Needed: 3,000 a year of a support that holds a lidar and two stereo cameras in fixed relation, in the nose of an indoor robot.

The datum is the lidar's axis, at the height of the support's underside; x is sideways, y forward.

- Four M4 spacers with male ends carry it from below, at x ±48 and y −21 and +19 mm. The deck is 12 mm below.
- The lidar, 170 g and 60 mm square, stands level, with M3 threads on a 44 mm square.
- Each camera, 30 g, has the middle of its back at x ±59, y 48.2 and 24.9 mm up. It looks 15 degrees outward and 25 degrees upward, and is rolled 16 degrees, outer end higher. Its two M3 threads are 32 mm apart.
- The support itself may rise 45 mm at most.
- The robot bumps over 15 mm steps.

All three sensors sit on one piece, so their angles come from the bending and not from assembly. It is cut from 2 mm 5052 aluminium, which bends without cracking and is stiff enough for 230 g.

The base is a flat plate under the lidar, with 3.4 mm holes on the 44 mm square. Its front edge has two straight lengths, each turned 15 degrees outward, and a 44 mm wide tab is bent up from each. Bending through 115 degrees instead of 90 leans the tab back by the 25 degrees that the camera needs. The roll costs no bend: the two camera holes are simply cut on a line tilted by 16 degrees in the tab.

A 2 mm sheet holds fewer than three turns of an M4 thread, so the four spacer holes are 5.4 mm, for clinch nuts.

The model, in OpenSCAD:

```openscad
/* Sensor bracket. Carries the lidar level, and the two stereo cameras on leaning tabs.

The origin is the robot's, on the floor between its drive wheels: the lidar's axis stands at x = 0, y = 165, and the support's underside lies at z = 165. */

$fn = 96;
eps = 0.01;

SIDES = [-1, 1];
CLEAR_3 = 3.4;  // clearance hole
CLINCH_4 = 5.4;  // hole for a self-clinching nut
WALL = 3;
CAMERA_AT = [64, 232, 199];
CAMERA_YAW = 15;
CAMERA_RISE = 25;
CAMERA_ROLL = 16;
SHEET = 2;
LIDAR_Y = 165;
SENSOR_Z = 165;
SENSOR_SCREWS = [for (x = [-48, 48], y = [144, 184]) [x, y]];
LIDAR_HOLES = [for (x = [-22, 22], y = [-22, 22]) [x, y]];
LIDAR_SCREWS = [for (p = LIDAR_HOLES) [p.x, LIDAR_Y + p.y]];

CAMERA = [50, 14, 18];  // width, height, depth
CAMERA_SCREWS = [[-16, 0], [16, 0]];

TAB_WIDTH = 44;
BEND_STEPS = 46;

// The way a camera looks, and the middle of its back.
function view(side) = [
    side * sin(CAMERA_YAW) * cos(CAMERA_RISE),
    cos(CAMERA_YAW) * cos(CAMERA_RISE),
    sin(CAMERA_RISE)
];
function camera_back(side) =
    [side * CAMERA_AT.x, CAMERA_AT.y, CAMERA_AT.z] - (WALL + 0.5 + CAMERA.z) * view(side);

// Height of the camera's middle along its tab, from the end of the bend.
up = (camera_back(1).z - SENSOR_Z - 2 * SHEET * (1 + sin(CAMERA_RISE))) / cos(CAMERA_RISE);

// The middle of the edge that a tab is bent from, and the edge's ends.
function root(side) =
    let (back = camera_back(side), out = up * sin(CAMERA_RISE) - 2 * SHEET * cos(CAMERA_RISE))
    [back.x + side * sin(CAMERA_YAW) * out, back.y + cos(CAMERA_YAW) * out];
function tab_end(side, end) =
    root(side) + end * TAB_WIDTH / 2 * [cos(CAMERA_YAW), -side * sin(CAMERA_YAW)];

// Holes that go so far to each side of their points.
module drill(d, points, reach = 8) {
    for (p = points)
        translate([p.x, p.y, 0])
            cylinder(d = d, h = 2 * reach, center = true);
}

// A flange bent up from the edge of a sheet at y = 0, at an inside radius of t.
module wing(width, length, angle, t) {
    function bend(r, a) = [r * sin(a), 2 * t - r * cos(a)];
    along = length * [cos(angle), sin(angle)];

    rotate([90, 0, 90])
        linear_extrude(width, center = true)
            polygon(concat(
                [[-eps, 0]],
                [for (i = [0:BEND_STEPS]) bend(2 * t, angle * i / BEND_STEPS)],
                [bend(2 * t, angle) + along, bend(t, angle) + along],
                [for (i = [BEND_STEPS:-1:0]) bend(t, angle * i / BEND_STEPS)],
                [[-eps, t]]
            ));
}

// Places things on the back of a camera, with z along its view.
module at_camera_back(side) {
    translate(camera_back(side))
        rotate([CAMERA_RISE, 0, -side * CAMERA_YAW])
            rotate([0, -side * CAMERA_ROLL, 0])
                rotate([90, 0, 180])
                    children();
}

module bracket() {
    difference() {
        union() {
            translate([0, 0, SENSOR_Z])
                linear_extrude(SHEET)
                    polygon([
                        [-58, LIDAR_Y - 32],
                        [58, LIDAR_Y - 32],
                        tab_end(1, 1) - [0, 8],
                        tab_end(1, 1),
                        tab_end(1, -1),
                        tab_end(1, -1) - [0, 8],
                        tab_end(-1, 1) - [0, 8],
                        tab_end(-1, 1),
                        tab_end(-1, -1),
                        tab_end(-1, -1) - [0, 8]
                    ]);
            for (s = SIDES)
                translate([root(s).x, root(s).y, SENSOR_Z])
                    rotate([0, 0, -s * CAMERA_YAW])
                        wing(TAB_WIDTH, up + 10, 90 + CAMERA_RISE, SHEET);
        }
        for (s = SIDES)
            at_camera_back(s)
                drill(CLEAR_3, CAMERA_SCREWS, 4);
        translate([0, 0, SENSOR_Z]) {
            drill(CLINCH_4, SENSOR_SCREWS);
            drill(CLEAR_3, LIDAR_SCREWS);
        }
    }
}

bracket();
```
